Spans a toy's rotating drive screw and holds both ends; one shape should suit left and right.

Datum: middle of the screw's axis; u toward the hull, y along the screw, w square to both; mm.
- Axle: Ø16 spigot down to u 72, Ø31 flange on a face at u 80, screws at y ±19.
- End caps split on w 0 and clamp a 3.2 thick tongue, with Ø2.9 holes at u ±9, y ±132. They open at y ±122.4 to ±133.6, w ±9.1. Shaft sockets inside reach y ±126 within u ±5.
- The screw sweeps radius 40 to y ±108.5; the hull begins at u 81 beside the axle, and its bow bulges to about u 74.5 near y 111 or −111.
- Two Ø1.3 wires run underneath from axle to rear cap, under a cover screwed at (60.8, 0) and (67, 71 or −71).
- Load: 25 N along w at y 160.
- The visible top should suggest suspension.
- 200,000 yearly; salt water, sand.

A bow with an H section: a 1.6 mm web on the seam plane, between walls 1.5 mm thick at the web, which draft thins to 1.2 at their edges by the hub. The walls are 30 mm high at the hub and taper to 18 at the feet, following the bending moment. With all 25 N on one foot, the section at y 22 sees 25 × 138 = 3,450 N·mm. The two walls alone, thinned by their draft, give 3,450 × 15 / 5,730 = 9 MPa, low for glass-filled PP, which also shrugs off salt water.

An open H twists easily, so zigzag braces 1.8 to 2.6 mm thick run under the web. The wires cross them, and the cover closes over the wires.

Everything is symmetrical about the hub, including spare cover bosses, so one arm serves both sides. Flat tongues reach round the shaft sockets to the caps' screws. On top, hollow mock dampers supply the look. The mould parts in mid-web, and one slide forms the axle's seat and its two pilot holes.

The part in CadQuery (millimetres):

```python
"""Arm. X is u; the web lies on z = 0."""

from math import cos, radians, sin, tan
import cadquery as cq

PILOT = 2.15
CLEAR = 2.9
BOSS = 5.2
CAP_BASE, CAP_L = 110, 50
CAP_SCREWS = ((9, 22), (-9, 22))
ARM_PAD, ARM_HALF, FOOT_HALF, FOOT_U, WEB, TONGUE_T = 80, 15, 9, 17.5, 1.6, 3.2
ARM_OUTER = [(79.4, 45, 4), (65, 86, 80), (51, 133.5, 24)]
ARM_INNER = [(43, 122.5, 15), (53, 92, 60), (57, 50, 150)]
TONGUE = [(-13, 17.5, 2), (12, 17.5, 0), (12, 13, 0), (FOOT_U + 4, 13, 0), (FOOT_U + 4, 23, 0), (16, 23, 0), (16, 26.5, 1), (-13, 26.5, 2)]  # lies between a cap's halves
ARM_RIB_Y, DAMPER_U, FINS_Y, ARM_WALL = 42, 66, range(68, 92, 4), 1.5
FLUTES_U, FLUTES_Y, ARM_SOCKET_U = (-2.8, 0, 2.8), ((25.5, 34.5), (47, 55.5)), 59.8
BRACE_LINE = [(78.6, 44), (57.4, 58), (69.4, 71), (54.6, 82), (62.2, 92), (50.4, 102), (56, 113), (44.4, 117), (42, 131.4), (32, 123.2)]
BRACE_SIZES = [(2, 10), (2, 10), (2.2, 10), (2.6, 9.2), (2.6, 8.3), (2.6, 7.4), (2.6, 7.4), (2, 7.4), (1.8, 7.4)]
BRACES = [(cq.Vector(*a), cq.Vector(*b), *sizes) for a, b, sizes in zip(BRACE_LINE, BRACE_LINE[1:], BRACE_SIZES)]
ARM_TAPER_Y = (45, 112)
COVER_LIP = 1.4
COVER_SCREWS = ((60.8, 0), (67, 71))
AXLE_D = 16
FLANGE_D = 31
FLANGE_SCREW_Y = 19
SPIGOT_U = 72


def rectangle(x0, x1, y0, y1, r=0):
    return [(x0, y0, r), (x1, y0, r), (x1, y1, r), (x0, y1, r)]


def corners(points):
    """For each corner of an outline: its place, the ways to its neighbours, its inward mitre, its radius and whether it is convex."""
    spots = [cq.Vector(p[0], p[1]) for p in points]
    hand = 1 if sum(a.cross(b).z for a, b in zip(spots, spots[1:] + spots[:1])) > 0 else -1
    for k, p in enumerate(points):
        back, on = spots[k - 1] - spots[k], spots[(k + 1) % len(spots)] - spots[k]
        n1, n2 = (cq.Vector(-v.y, v.x).normalized() * hand for v in (back * -1, on))
        yield spots[k], back, on, (n1 + n2) * (1 / (1 + n1.dot(n2))), p[2] if len(p) > 2 else 0, on.cross(back).z * hand > 0


def inset(points, depth):
    return [((at + mitre * depth).x, (at + mitre * depth).y, r and max(r - depth * (1 if convex else -1), 0.4)) for at, _, _, mitre, r, convex in corners(points)]


def ring(points, z, plane="XY"):
    """The outline as a wire at height z, its corners rounded."""
    path = cq.Workplane(plane, origin=(0, 0, z))
    for k, (at, back, on, _, r, _) in enumerate(corners(points)):
        half = back.getAngle(on) / 2
        reach = min(r / tan(half), 0.48 * back.Length, 0.48 * on.Length) if r else 0
        a, b = (at + v.normalized() * reach for v in (back, on))
        path = path.lineTo(a.x, a.y) if k else path.moveTo(a.x, a.y)
        if r:
            middle = at + (a + b - at * 2).normalized() * (reach * (1 - sin(half)) / cos(half))
            path = path.threePointArc((middle.x, middle.y), (b.x, b.y))
    return path.close()


def taper(points, z0, z1, draft):
    """The outline at z0, carried to z1 and drawn in by the draft (out, if that is negative)."""
    if not draft:
        return ring(points, z0).extrude(z1 - z0)
    far = inset(points, abs(z1 - z0) * tan(radians(draft)))
    return cq.Workplane(obj=cq.Solid.makeLoft([ring(points, z0).val(), ring(far, z1).val()], True))


def turned(profile):
    """The outline (r, z, corner radius) turned about Z."""
    return ring(profile, 0, "XZ").revolve(360, (0, 0, 0), (0, 1, 0))


def pin(at, z0, z1, d, draft=0):
    """A round of diameter d at z0 that grows by the draft toward z1."""
    return turned([(0, z0), (d / 2, z0), (d / 2 + abs(z1 - z0) * tan(radians(draft)), z1), (0, z1)]).translate((*at, 0))


def seat(at, z0, z1, d, draft=0):
    """A hole with its lead-in at z0."""
    way = 1 if z1 > z0 else -1
    return turned([(0, z0), (d / 2 + 0.3, z0), (d / 2, z0 + 0.4 * way), (d / 2 - abs(z1 - z0) * tan(radians(draft)), z1), (0, z1)]).translate((*at, 0))


def pilot(at, z0, z1, d=PILOT):
    """The hole in which a tapping screw forms its thread."""
    return seat(at, z0, z1, d, 0.55)


def across(profile, half=150):
    """The outline (y, z) carried along X, by half to either side."""
    return cq.Workplane("YZ", origin=(-half, 0, 0)).polyline(profile).close().extrude(2 * half)


def along_u(body):
    """The body with its x, y and z laid along Y, Z and X."""
    return body.rotate((0, 0, 0), (1, 1, 1), 120)


def together(bodies):
    """Several bodies on one workplane."""
    return cq.Workplane().newObject([body.val() for body in bodies])


def arm_outline(end):
    half = [*ARM_OUTER, (end, ARM_OUTER[-1][1], 0), (end, ARM_INNER[0][1], 0), *ARM_INNER]
    return [*half, *[(u, -y, r) for u, y, r in half[::-1]]]


def dampers(wall=0.0):
    """The mock dampers on the arm's upper side; with wall, their hollows."""
    steps = [(2.6, 23), (5.6, 25), (5.6, 35), (4, 36.5), (4, 45), (6, 46.5), (6, 56), (3, 63)]
    steps = [(r - wall, y + wall * (1 if k in (0, 1, 4, 5) else -1) * 0.6) for k, (r, y) in enumerate(steps)]
    whole = turned([(0, steps[0][1] - 0.6), *steps, (0, steps[-1][1] + 0.6)])
    whole = whole.rotate((0, 0, 0), (0, 0, 1), 90).rotate((0, 0, 0), (1, 0, 0), -90)
    return [whole.rotate((0, 0, 0), (0, 0, 1), turn).translate((DAMPER_U, 0, 0)) for turn in (0, 180)]


def braces():
    """Those of one half; the wires lie across their middles."""
    for a, b, thick, deep in BRACES:
        side = (b - a).normalized().cross(cq.Vector(0, 0, thick / 2 + 0.05))
        yield taper([(p.x, p.y) for p in (a - side, b - side, b + side, a + side)], 5, -deep, 0.6)


def arm_edge():
    """The line (y, z) of the walls' lower edges."""
    half = [(ARM_TAPER_Y[0], -ARM_HALF), (ARM_TAPER_Y[1], -FOOT_HALF), (CAP_BASE + CAP_L, -FOOT_HALF)]
    return [*[(-y, z) for y, z in half[::-1]], *half]


def arm_edge_z(y):
    y0, y1 = ARM_TAPER_Y
    return -ARM_HALF + (ARM_HALF - FOOT_HALF) * min(max((abs(y) - y0) / (y1 - y0), 0), 1)


COVER_BOSSES = sorted({(u, s * y) for u, y in COVER_SCREWS for s in (1, -1)})


def arm_sockets():
    """The axle's seat and the pilot holes of its two screws, all along u."""
    socket = turned([(0, 61), (5, 61), (AXLE_D / 2, SPIGOT_U - 0.5), (AXLE_D / 2 + 0.1, ARM_PAD - 0.5), (AXLE_D / 2 + 0.6, ARM_PAD), (0, ARM_PAD)])
    return [along_u(hole) for hole in [socket] + [pilot((s * FLANGE_SCREW_Y, 0), ARM_PAD, ARM_PAD - 8) for s in (1, -1)]]


def square(s, half):
    return rectangle(ARM_SOCKET_U - half, ARM_SOCKET_U + half, s * ARM_RIB_Y - half, s * ARM_RIB_Y + half)


height = [*arm_edge(), *[(y, -z) for y, z in arm_edge()[::-1]]]
bracing = [copy for brace in braces() for copy in (brace, brace.mirror("XZ"))]
flutes = [taper(rectangle(DAMPER_U + du - 0.35, DAMPER_U + du + 0.35, *sorted((s * y0, s * y1))), 3, 8, -1) for du in FLUTES_U for y0, y1 in FLUTES_Y for s in (1, -1)]

halves = []
for way in (1, -1):
    side = taper(arm_outline(FOOT_U), 0, way * (ARM_HALF + 1), 0.6)
    pocket = taper(inset(arm_outline(FOOT_U - 6), ARM_WALL), way * WEB / 2, way * (ARM_HALF + 2), -0.6)
    ribs = [taper(rectangle(50, 85, s * ARM_RIB_Y - 0.9, s * ARM_RIB_Y + 0.9), 0, ARM_HALF - 1 if way > 0 else COVER_LIP + 0.2 - ARM_HALF, 0.6) for s in (1, -1)]
    if way > 0:
        ribs += [taper(rectangle(50, 85, s * y - 0.7, s * y + 0.7), 0, 6.5, 1) for y in FINS_Y for s in (1, -1)]
        ribs += [taper(square(s, 2.4), 0, ARM_HALF - 1, 0.6) for s in (1, -1)]
    else:
        ribs += bracing + [pin(at, -ARM_HALF - 1, 0, BOSS - 0.2, 0.6) for at in COVER_BOSSES]
    halves.append(side.cut(pocket.cut(together(ribs))))

arm = halves[0].union(halves[1]).intersect(across(height))
arm = arm.union(along_u(turned([(0, 58), (7.2, 58), (10.2, SPIGOT_U - 1), (11, ARM_PAD - 1.5), (0, ARM_PAD - 1.5)])))  # hub
arm = arm.union(along_u(pin((0, 0), ARM_PAD - 1.5, ARM_PAD, FLANGE_D - 4)))
screw_boss = turned([(0, ARM_PAD - 10), (BOSS / 2 + 0.3, ARM_PAD - 9), (BOSS / 2 + 0.3, ARM_PAD), (0, ARM_PAD)])
arm = arm.union(together([along_u(screw_boss.translate((s * FLANGE_SCREW_Y, 0, 0))) for s in (1, -1)]))
arm = arm.union(together([body.intersect(taper(rectangle(50, 85, -70, 70), 0, 10, 0)) for body in dampers()]))
arm = arm.union(together([taper(rectangle(DAMPER_U + du - 0.7, DAMPER_U + du + 0.7, -24, 24), 0, 3.2, 5) for du in (-1.6, 1.6)]))  # piston rods
arm = arm.union(together([taper([(u, s * (CAP_BASE + y), r) for u, y, r in TONGUE], -TONGUE_T / 2, TONGUE_T / 2, 0) for s in (1, -1)]))
arm = arm.cut(together([hollow.cut(together(bracing[:4])) for hollow in dampers(ARM_WALL)]))
cores = together(dampers(0.4))
arm = arm.cut(together([flute.cut(cores) for flute in flutes] + [taper(square(s, 1.1), WEB / 2 + 1, ARM_HALF, -0.6) for s in (1, -1)]))
arm = arm.cut(together(arm_sockets()))
arm = arm.cut(taper(rectangle(DAMPER_U - 2.6, DAMPER_U + 2.6, -ARM_RIB_Y - 3, ARM_RIB_Y + 3), -WEB / 2, -ARM_HALF - 1, -1))  # wire way
arm = arm.cut(together([pin((u, s * (CAP_BASE + y)), -2, 2, CLEAR) for u, y in CAP_SCREWS for s in (1, -1)]))
arm = arm.cut(together([pilot((u, y), arm_edge_z(y) - 0.2, -5 if not y else -WEB) for u, y in COVER_BOSSES]))

result = arm
```
